- Cross-piece that joins the lower ends of two lift uprights and carries a survey sonar, in and out of salt water.
- Datum: midway between the uprights, on the upper face; y across the boat.
- Uprights: 40 x 40 mm, at y ±349, each with an M12 thread up its middle. Their sawn ends should be covered.
- Two hinge posts, 15 mm thick and 70 mm long, stand at y ±132.5. Each takes two M6 screws from below, 24 mm fore and aft of centre.
- Two 20 mm rubber buffers meet the upper face at y ±289 when the lift is up.
- Load on the posts: 24 kg, with 2.5 mm of sag at most, and 80 N m of twist in a strike.
- A 40 mm zinc anode on an M6 screw goes underneath.
- The hulls on either side are 844 mm apart; 50 a year.

Sag decides this part, not strength. 24 kg puts 118 N on each hinge post, 216 mm in from an upright. A 12 mm plate, 70 mm wide, sags 1.9 mm even if its ends are free to tilt, with under 20 MPa at the post screws' holes. A strike twists each end with 40 N m, or about 13 MPa. A 6 mm plate would sag eight times as much.

A flat plate of 6061 aluminium therefore does the whole job without welds. It is 746 mm long, so it covers the uprights' ends with 4 mm to spare, and as wide as the posts' feet.

The 13.5 mm holes give the M12 bolts room for scatter in the uprights' spacing. The anode's thread is at y -235, between post and buffer.

The outline is cut by laser; the holes are drilled, and the thread tapped, in a jig. Black anodising, with contact places masked, protects the surface.

The part in CadQuery (millimetres):

```python
"""Cradle. z = 0 is its underside; the upper face, the brief's datum, is at z = 12."""

import cadquery as cq

SIDES = (1, -1)  # port, starboard
CLEAR = {3: 3.4, 3.5: 3.9, 4: 4.5, 4.8: 5.3, 5: 5.5, 6: 6.6, 8: 9, 12: 13.5}  # clearance hole for each screw
UPRIGHT_Y = 349
UPRIGHT = 40
CRADLE_T = 12
CRADLE_W = 70
CRADLE_ANODE_Y = -235
TRANSDUCER = (220, 280, 80)
HINGE_T = 15
HINGE_SCREW_X = 24


def grid(x, y):
    return [(a * x, b * y) for a in SIDES for b in SIDES]


def drill(points, d):
    """Holes through the cradle's thickness."""
    return cq.Workplane("XY").pushPoints(points).circle(d / 2).extrude(CRADLE_T)


HINGE_SCREWS = grid(HINGE_SCREW_X, (TRANSDUCER[1] - HINGE_T) / 2)

result = (
    cq.Workplane("XY")
    .rect(CRADLE_W, 2 * UPRIGHT_Y + UPRIGHT + 8)
    .extrude(CRADLE_T)
    .edges("|Z")
    .fillet(10)
    .cut(drill([(0, s * UPRIGHT_Y) for s in SIDES], CLEAR[12]))
    .cut(drill(HINGE_SCREWS, CLEAR[6]))
    .cut(drill([(0, CRADLE_ANODE_Y)], 6))
)
```
